This plate shuts the rear of an acoustic instrument's case and carries its connections. The case is a rectangular tube, 75 wide and 150 high outside, with 3 mm walls. An 8 mm square bar fills each corner, flush with the tube's end, and has an M3 thread at (±30.5, ±68) from the case's centre. A foam gasket 4 wide lies on the tube's rim and needs a 2 mm gap once closed.

Two fittings pass through:
- an M16 socket at (0, −30), with 8 of thread and a 4 mm nut inside;
- an M12 breather at (0, 20), with 8 of thread, a 1.5 mm seal outside and a 3 mm nut inside.

Somebody may tug the socket's cable with 100 N. The case works in rain and dust. Quantity: 50 a year.

Short threads on the fittings decide the wall. The breather needs 1.5 + 3 + 3 = 7.5 of its 8 mm, so the plate is only 3 mm thick where the fittings pass. Round that it must be stiff enough to press the gasket evenly, so the edge is 8 mm thick. Milling from 6061 plate gives both in one piece; it is anodised black.

Inside, a land of 67 × 142 mm stands 2 mm high. It meets the corner bars when the screws are tight and so fixes the gasket's gap, whatever the fitter's torque. The hollow is 62 × 128 mm and, with its rounded corners, stops 3.2 mm short of the screw holes.

Four 3.4 mm holes take M3 screws into the bars. They open inside the gasket, so each screw needs a bonded seal, 1 mm thick, under its head to keep the rain out. A 100 N tug straight out puts about 36 N on each of the lower two, which are nearer the socket. The socket's hole is 16.3 mm and the breather's 12.2 mm, 50 mm apart.

CAD program (FreeCAD, mm):

```python
"""Head tail."""

import FreeCAD as App
import Part
from FreeCAD import Vector

FOAM_GAP = 2
HEAD = (75, 150, -110, 160, 181)
CASE_WALL, CASE_R, END_T = 3, 1, 8  # the cases are stock rectangular tube
TIE_BAR = 8
END_SCREW = CASE_WALL + TIE_BAR / 2
GASKET_W = 4
END_RIM = (6.5, 11)
TAIL_WALL = 3
SOCKET_HOLE = 16.3
GLAND_HOLE = 12.2
HEAD_SOCKET_Y = -30
BREATHER_AT = (0, 20)
CLEARANCE = {3: 3.4, 4: 4.5, 5: 5.5, 6: 6.6, 8: 9}


def corners(x, y):
    return [(i * x, j * y) for i in (-1, 1) for j in (-1, 1)]


def block(width, length, z0, z1, r):
    box = Part.makeBox(width, length, z1 - z0, Vector(-width / 2, -length / 2, z0))
    uprights = [e for e in box.Edges if e.BoundBox.ZLength > (z1 - z0) / 2]
    return box.makeFillet(r, uprights)


def drill(shape, points, d, depth):
    """Holes up from the outer face."""
    return shape.cut([Part.makeCylinder(d / 2, depth, Vector(x, y, -END_T)) for x, y in points])


def end_screws(size):
    return corners(size[0] / 2 - END_SCREW, size[1] / 2 - END_SCREW)


def land(size):
    return [s - 2 * GASKET_W for s in size[:2]]


def end_plate(size, wall):
    """The outer face is at z = -END_T; four screws draw the land on to the tie bars, which sets the gasket's squeeze."""
    plate = block(*size[:2], -END_T, 0, r=CASE_R)
    plate = plate.fuse(block(*land(size), 0, FOAM_GAP, r=3))
    plate = plate.cut(block(size[0] - 2 * END_RIM[0], size[1] - 2 * END_RIM[1], wall - END_T, FOAM_GAP, r=4.5))
    return drill(plate, end_screws(size), CLEARANCE[3], END_T + FOAM_GAP)


plate = end_plate(HEAD, TAIL_WALL)
plate = drill(plate, [(0, HEAD_SOCKET_Y)], SOCKET_HOLE, TAIL_WALL)
plate = drill(plate, [BREATHER_AT], GLAND_HOLE, TAIL_WALL)

result = plate.removeSplitter()
Part.show(result)
```
